This bracket steadies an equipment box, 2.7 kg at most, that hangs under a drone's nose. Two struts from the body reach it through rubber bobbins, one on each side. The datum is the hanging axis where it meets the box's top; y is rearward, z up.

In the middle the bracket is held between two spacers, at z 34 and z 45, whose 20 mm spigots enter it by 4 mm from each side. Four 8 mm tubes pass through on a 32 mm circle. Below lies a dome, 128 mm across at z 0 and 24 mm high. The box's lid takes an M3 screw from inside at x ±75, y 12. Each bobbin is 15 mm in diameter with a 4.3 mm long M4 stud, and seats at x ±78, y 7, z 26, facing forward. It brings up to 20 N. One per aircraft, 100 a year.

The interfaces lie at three levels and in two directions, with a dome to climb over. Printed in PA12 powder, that is one piece without tooling.

The load should go the shortest way. I put a foot on the box's lid right under each bobbin's seat, 3 mm inward and 5 mm behind it, so the 20 N runs straight down into the box. The foot is 16 mm across and the seat's boss 13 mm wide and 10 mm deep.

The arms then only tie the feet to the centre, and a round section of 9 mm does. They bow out over the dome and down outside it.

The hub is 44 mm across and fills the 11 mm between the spacers, with a 20.3 mm bore and 8.3 mm holes for the tubes. Screws would strip threads in nylon after a few services, so I set metal inserts: M4 for the bobbins and M3 in the feet.

The model, in FreeCAD:

```python
"""Yoke."""

import math
import FreeCAD as App
import Part
from FreeCAD import Vector

LOOSE = 0.3
INSERT_LENGTH = {3: 5, 4: 6}
SLEEVE_TUBE = (4.3, 8)  # bore and outside of the metal tubes that take a screw's pull through printed pieces
BOX_AT = (0, -239, 205)
DAMPER_D = 15
MOUNT_Y = -230
MOUNT_CIRCLE = 32
MOUNT_PILOT = 20
DOME_H = 24
MOUNT_RING_H = 10
YOKE_H = 11
YOKE_D = 44
YOKE_ARM_D = 9
STRUT_FOOT = (78, -238, 231)
YOKE_FOOT, YOKE_ROOT, STRUT_DAMPER_H = (75, 12), (17, 5), 15  # each strut holds the yoke through a rubber bobbin
SIDES = (1, -1)


def polar(radius, degrees):
    return radius * math.cos(math.radians(degrees)), radius * math.sin(math.radians(degrees))


def circle_of(diameter, count=4, start=45):
    return [polar(diameter / 2, start + 360 * k / count) for k in range(count)]


def holes(places, d, depth, into):
    """A round from each place, going into the part."""
    return [Part.makeCylinder(d / 2, depth, p, into) for p in places]


def seat_inserts(places, size, into):
    return holes(places, size + 1, INSERT_LENGTH[size] + 2, into)


def chamfered(cylinder, size, above):
    """The cylinder with its round edges chamfered, from the given height up."""
    rims = [e for e in cylinder.Edges if isinstance(e.Curve, Part.Circle) and e.CenterOfMass.z > above]
    return cylinder.makeChamfer(size, rims)


def arm(start, middle, end, d):
    """A round bar along the arc through three points."""
    bow = Part.Arc(start, middle, end).toShape()
    center, axis = bow.Curve.Center, bow.Curve.Axis
    tangent = axis.cross(start - center)
    section = Part.Face(Part.Wire(Part.Circle(start, tangent, d / 2).toShape()))
    return section.revolve(center, axis, math.degrees(bow.LastParameter - bow.FirstParameter))


def slot(a, b, d, depth):
    """A slot with its round ends about a and b, extruded along y."""
    along = (b - a).normalize() * (d / 2)
    side = along.cross(Vector(0, 1, 0))
    outline = Part.Wire([
        Part.LineSegment(a + side, b + side).toShape(),
        Part.Arc(b + side, b + along, b - side).toShape(),
        Part.LineSegment(b - side, a - side).toShape(),
        Part.Arc(a - side, a - along, a + side).toShape(),
    ])
    return Part.Face(outline).extrude(Vector(0, depth, 0))


YOKE_Z, YOKE_EYE_Z = DOME_H + MOUNT_RING_H, STRUT_FOOT[2] - BOX_AT[2]
YOKE_EYE_Y = STRUT_FOOT[1] + STRUT_DAMPER_H - MOUNT_Y
YOKE_EYES = [Vector(s * STRUT_FOOT[0], YOKE_EYE_Y, YOKE_EYE_Z) for s in SIDES]

x, y = YOKE_FOOT
yoke = chamfered(Part.makeCylinder(YOKE_D / 2, YOKE_H, Vector(0, 0, YOKE_Z)), 1, YOKE_Z - 1)
for s, eye in zip(SIDES, YOKE_EYES):
    bow = arm(
        Vector(s * YOKE_ROOT[0], YOKE_ROOT[1], YOKE_Z + YOKE_H / 2),
        Vector(s * 48, (YOKE_ROOT[1] + y) / 2, YOKE_Z - 2),
        Vector(s * x, y, 7),
        YOKE_ARM_D,
    )
    foot = chamfered(Part.makeCylinder(8, 13, Vector(s * x, y, 0)), 3, 6)
    low = Vector(s * x, YOKE_EYE_Y, YOKE_EYE_Z - 16)
    lug = slot(low, eye, DAMPER_D - 2, 2 * (y - YOKE_EYE_Y))
    for piece in (bow, foot, lug):
        yoke = yoke.fuse(piece).removeSplitter()

UP = Vector(0, 0, 1)
cuts = holes([Vector(0, 0, YOKE_Z)], MOUNT_PILOT + LOOSE, YOKE_H, UP)
cuts += holes([Vector(px, py, YOKE_Z) for px, py in circle_of(MOUNT_CIRCLE)], SLEEVE_TUBE[1] + LOOSE, YOKE_H, UP)
cuts += seat_inserts(YOKE_EYES, 4, Vector(0, 1, 0))
cuts += seat_inserts([Vector(s * x, y, 0) for s in SIDES], 3, UP)
for hole in cuts:
    yoke = yoke.cut(hole)

result = yoke.removeSplitter()
Part.show(result)
```
